Housing of a small water pump in a toy cannon. Datum: motor's front face, z forward; x and y from the midpoint between two gears.
- Gears at x ±4, 9.6 mm over the teeth, 2 mm thick. The one at -4 sits on the motor's 2 mm shaft; the other, bore 2.2 mm, idles.
- Inlet at y -4, outlet at y +4, both in a flat cover 3 mm thick with an O-ring of 10 mm radius.
- Four 2.2 x 9.5 screws at (±10, ±10) hold the cover.
- Motor boss: 6.1 mm across, 1.6 mm high. Shaft seal: 4 mm across, 1.5 mm high.
- Body plate and cover share a slot 26 mm wide, z 4.5 to 10.
- 0.6 bar, 10,000 rpm, pool water; end play of the gears about 0.08 mm.
- 50,000 a year.

At 0.6 bar, water slips back mainly past the gears' faces, so the chamber's depth decides the output. It is 2.08 mm: the gears plus 0.08 mm of play. Acetal holds such a size in water and slides with little friction. The floor is moulded to ±0.05 mm, which still needs matched gears, as the worst pair could bind.

Around the 9.6 mm gears the pockets measure 9.8 mm. Subtracting the 3 mm cover and 0.1 mm of play from the slot leaves a flange 2.4 mm thick and 26 mm square. Behind it stand the chamber's back, a 9 mm neck and four screw bosses instead of a solid block, which suits injection moulding.

The neck's stepped bore seats the motor's boss, then the seal, then passes the shaft, so the motor centres its own gear. The idler runs on a 2 mm pin moulded with the floor. Pressure loads it with about 1.2 N, or 1.5 MPa at its root.

The model, in OpenSCAD:

```openscad
// Pump body.

$fn = 96;
eps = 0.01;

CORE_DRAFT = tan(0.6);  // ribs, bosses and bores
SMALL_SCREW_PILOT = 1.75;
SMALL_SCREW_BOSS = 4.4;
CAN_BOSS = 6.1;
CAN_BOSS_H = 1.6;
SHAFT_D = 2;
PIN_D = 2;
PLAY = 0.2;
LIP_SEAL_D = 4;
LIP_SEAT = 1.6;
PUMP_MODULE = 0.8;
PUMP_Z = 10;
PUMP_FACE = 2;
PUMP_GAP = PUMP_MODULE * PUMP_Z / 2;  // from the mesh to each gear, and to each port
PUMP_TOP = 6.94;
PUMP_HALF = 13;
PUMP_BOLT = 10;
PUMP_END_PLAY = 0.08;
PUMP_FLOOR = PUMP_TOP - PUMP_FACE - PUMP_END_PLAY;

PUMP_GEARS = [[-PUMP_GAP, 0], [PUMP_GAP, 0]];
PUMP_PORTS = [[0, -PUMP_GAP], [0, PUMP_GAP]];  // inlet, outlet
PUMP_SCREWS = [for (x = [-PUMP_BOLT, PUMP_BOLT], y = [-PUMP_BOLT, PUMP_BOLT]) [x, y]];
PUMP_BOSS_END = 1;

flange = PUMP_TOP - 2.4;

module rounded_square(size, r) {
    offset(r = r) offset(delta = -r) square(size, center = true);
}

module rod(d, z0, z1) {
    translate([0, 0, z0]) cylinder(d = d, h = z1 - z0);
}

// A boss, or a cored hole, of d at its tip, which widens upwards to its root.
module post(d, tip, root) {
    translate([0, 0, tip])
        cylinder(d1 = d, d2 = d + 2 * CORE_DRAFT * (root - tip), h = root - tip);
}

// A hole with a lead-in at its mouth; a drafted one has d in its middle.
module bore(d, mouth, end, lead = 0.3, draft = 0) {
    way = sign(end - mouth);
    flare = draft * abs(end - mouth) / 2;
    rotate_extrude()
        polygon([
            [0, mouth - way * eps],
            [d / 2 + flare + lead, mouth - way * eps],
            [d / 2 + flare + lead, mouth],
            [d / 2 + flare, mouth + way * lead],
            [d / 2 - flare, end],
            [0, end]
        ]);
}

// The cored hole that a tapping screw forms its thread in.
module pilot(d, mouth, end) {
    bore(d, mouth, end, draft = CORE_DRAFT);
}

module pump_chamber(floor, top, wall = 0) {
    for (at = PUMP_GEARS)
        translate(at) post(2 * (PUMP_GAP + PUMP_MODULE + 0.1 + wall), floor, top);
    for (at = PUMP_PORTS)
        translate(at) post(3.4 + 2 * wall, floor, top);
}

difference() {
    union() {
        difference() {
            union() {
                translate([0, 0, flange])
                    linear_extrude(PUMP_TOP - flange)
                        rounded_square(2 * PUMP_HALF, 3);
                pump_chamber(PUMP_FLOOR - 1.6, flange + eps, 1.5);
                translate(PUMP_GEARS[0]) rod(9, 0, PUMP_FLOOR - 1.6 + eps);
                for (at = PUMP_SCREWS)
                    translate(at) post(SMALL_SCREW_BOSS, PUMP_BOSS_END, flange + eps);
            }
            pump_chamber(PUMP_FLOOR, PUMP_TOP + eps);
        }
        translate(PUMP_GEARS[1]) rod(PIN_D, PUMP_FLOOR - eps, PUMP_TOP - 0.1);  // the idler runs on this
    }
    // seats of the motor's boss and of the shaft's seal
    translate(PUMP_GEARS[0]) {
        bore(CAN_BOSS + 0.1, 0, CAN_BOSS_H);
        rod(LIP_SEAL_D, CAN_BOSS_H - eps, CAN_BOSS_H + LIP_SEAT);
        rod(SHAFT_D + PLAY, 2, PUMP_FLOOR + eps);
    }
    for (at = PUMP_SCREWS)
        translate(at) pilot(SMALL_SCREW_PILOT, PUMP_TOP, PUMP_BOSS_END - eps);
}
```
